Design the seat that holds a drone's left tail fin in its hollow body, 120 a year. The fin ends in a shoe 86 x 10 mm with 3 mm corners, centred 473 mm aft of the point where the leading edge meets the centre line, and 160 mm left of that line. Its bottom lies 4 mm below the chord plane, and it drops in from above. Two M4 x 10 screws, 72 mm apart, come up from below into 6 mm threaded inserts in the shoe; the belly has a 9 mm opening under each. The body's skins are 1 mm thick. Over the shoe's length their outer faces fall from 33 to 15 mm above the chord plane, and rise from 29 to 17 mm below it. Air pushes the fin sideways with up to 25 N, about 140 mm above the back.

The fin's side load has to reach both thin skins, so the socket fills the full height between them and is bonded to each. Its top and bottom follow two different curves. Powder printing in PA12 makes these without a tool, which suits 120 a year.

The pocket is 86.4 x 10.4 mm, leaving 0.2 mm round the shoe. Its walls are 2.3 mm at the sides and 2.8 mm at the ends.

Three cross ribs, 2.5 mm thick and 40 mm wide, reach 12.5 mm past each side. They widen the stance on the skins against the 25 N x 140 mm = 3.5 N m tilt.

The floor is 4 mm thick at the screws, so an M4 x 10 puts 6 mm of thread into the insert. Below it, 9 mm wells line up with the belly's openings and let the heads and a key through.

CAD program (CadQuery, mm):

```python
"""Left fin socket."""

import math
import cadquery as cq

LOWER, UPPER = -1, 1
WING = [  # y, leading edge, trailing edge, height of the back, depth of the belly
    (0, 0, 622, 70, 44),
    (160, 10, 607, 66, 41),
    (325, 42, 562, 55, 33),
    (480, 84, 494, 40, 25),
    (600, 120, 455, 31, 20),
    (735, 165, 444, 24, 16),
    (870, 213, 462, 20.5, 13.5),
    (1020, 267, 497, 18, 12),
    (1270, 359, 558, 14.5, 9.5),
    (1400, 416, 589, 12, 8),
    (1530, 488, 620, 8.5, 5.5),
    (1600, 535, 635, 4, 3),
]
AEROFOIL = {UPPER: ((2.6, 2.95, 1.1), (2.6, 2.3, 0.3)), LOWER: ((2.75, 2.55, 3.0), (2.75, 3.5, 3.2))}
AEROFOIL_BLEND = (520, 870)
TAIL_EDGE = 0.5  # each skin's share of the blunt trailing edge
SKIN = 1.0
BOND = 0.1  # glue line
INSIDE = SKIN + BOND
FIN_Y = 160
SHOE_X = 473
SHOE_LENGTH = 86
SHOE_WIDTH = 10
SHOE_FLOOR = -4
SHOE_SCREWS = 72
FIN_SCREW_SEAT, FIN_SCREW_WELL = SHOE_FLOOR - 4, 9


def station(y):
    """Leading edge, trailing edge, back and belly at y, on fair curves through the rows."""
    rows = [(-WING[1][0], *WING[1][1:]), *WING]
    k = min(sum(row[0] <= abs(y) for row in rows), len(rows) - 1)

    def slope(i, c):
        a, b = rows[i - 1], rows[i]
        before = (b[c] - a[c]) / (b[0] - a[0])
        if i + 1 == len(rows):
            return before
        n = rows[i + 1]
        after = (n[c] - b[c]) / (n[0] - b[0])
        return (before * (n[0] - b[0]) + after * (b[0] - a[0])) / (n[0] - a[0])

    h = rows[k][0] - rows[k - 1][0]
    t = (abs(y) - rows[k - 1][0]) / h
    return [(1 - t) ** 2 * ((1 + 2 * t) * rows[k - 1][c] + t * h * slope(k - 1, c)) + t * t * ((3 - 2 * t) * rows[k][c] + (t - 1) * h * slope(k, c)) for c in range(1, 5)]


def height(x, y, side, depth=0):
    """z of the back or belly, or of the surface that lies depth inside it."""
    nose, tail, back, belly = station(y)
    out = min(max((abs(y) - AEROFOIL_BLEND[0]) / (AEROFOIL_BLEND[1] - AEROFOIL_BLEND[0]), 0), 1)
    a, b, c = (inner + (outer - inner) * out * out * (3 - 2 * out) for inner, outer in zip(*AEROFOIL[side]))
    high = back if side == UPPER else belly

    def curve(s):
        return high * math.sqrt(s) * (1 - s) * (a * (1 - s) ** 2 + 2 * b * s * (1 - s) + c * s * s) + TAIL_EDGE * s

    s = max((x - nose - depth) / (tail - nose - depth), 0)
    rise = (curve(s + 1e-8) - curve(s)) / 1e-8 / (tail - nose)
    return side * (curve(s) - depth * (math.hypot(1, rise) - rise * (1 - s) + 0.3 * (1 - math.sqrt(s)) ** 30))


def steps(a, b, count):
    return [a + (b - a) * k / count for k in range(count + 1)]


def closed(points, *corners):
    """A spline through the points, closed by straight lines over the corners."""
    points = [cq.Vector(p) for p in points]
    back = [points[-1], *map(cq.Vector, corners), points[0]]
    spline = cq.Edge.makeSpline(points, parameters=list(range(len(points))))
    return cq.Wire.assembleEdges([spline, *(cq.Edge.makeLine(a, b) for a, b in zip(back, back[1:]))])


def patch(x, y, length, width, side, depth):
    """A block of the wing about (x, y), bounded on one side by the surface at that depth."""
    x0, x1, far = x - length / 2, x + length / 2, -side * 90
    return cq.Solid.makeLoft([closed([(u, v, height(u, v, side, depth)) for u in steps(x0, x1, 10)], (x1, v, far), (x0, v, far)) for v in steps(y - width / 2, y + width / 2, 6)])


length, width = SHOE_LENGTH + 6, SHOE_WIDTH + 5

buttresses = (
    cq.Workplane("XY", origin=(SHOE_X, FIN_Y, 0))
    .rarray(SHOE_SCREWS / 3, 1, 3, 1)
    .rect(2.5, 40)
    .extrude(60, both=True)
)
socket = (
    cq.Workplane("XY", origin=(SHOE_X, FIN_Y, 0))
    .box(length, width, 120)
    .edges("|Z")
    .fillet(5)
    .union(buttresses)
)
for side in (UPPER, LOWER):
    socket = socket.intersect(cq.Workplane(obj=patch(SHOE_X, FIN_Y, length + 10, 50, side, INSIDE)))

shoe = (
    cq.Workplane("XY", origin=(SHOE_X, FIN_Y, SHOE_FLOOR))
    .box(SHOE_LENGTH + 0.4, SHOE_WIDTH + 0.4, 60, centered=(True, True, False))
    .edges("|Z")
    .fillet(3.2)
)
screws = cq.Workplane("XY", origin=(SHOE_X, FIN_Y, FIN_SCREW_SEAT)).rarray(SHOE_SCREWS, 1, 2, 1)
holes = screws.circle(2.25).extrude(5)
wells = screws.circle(FIN_SCREW_WELL / 2).extrude(-30)
socket = socket.cut(shoe).cut(holes).cut(wells)

result = socket.mirror("XZ")
```
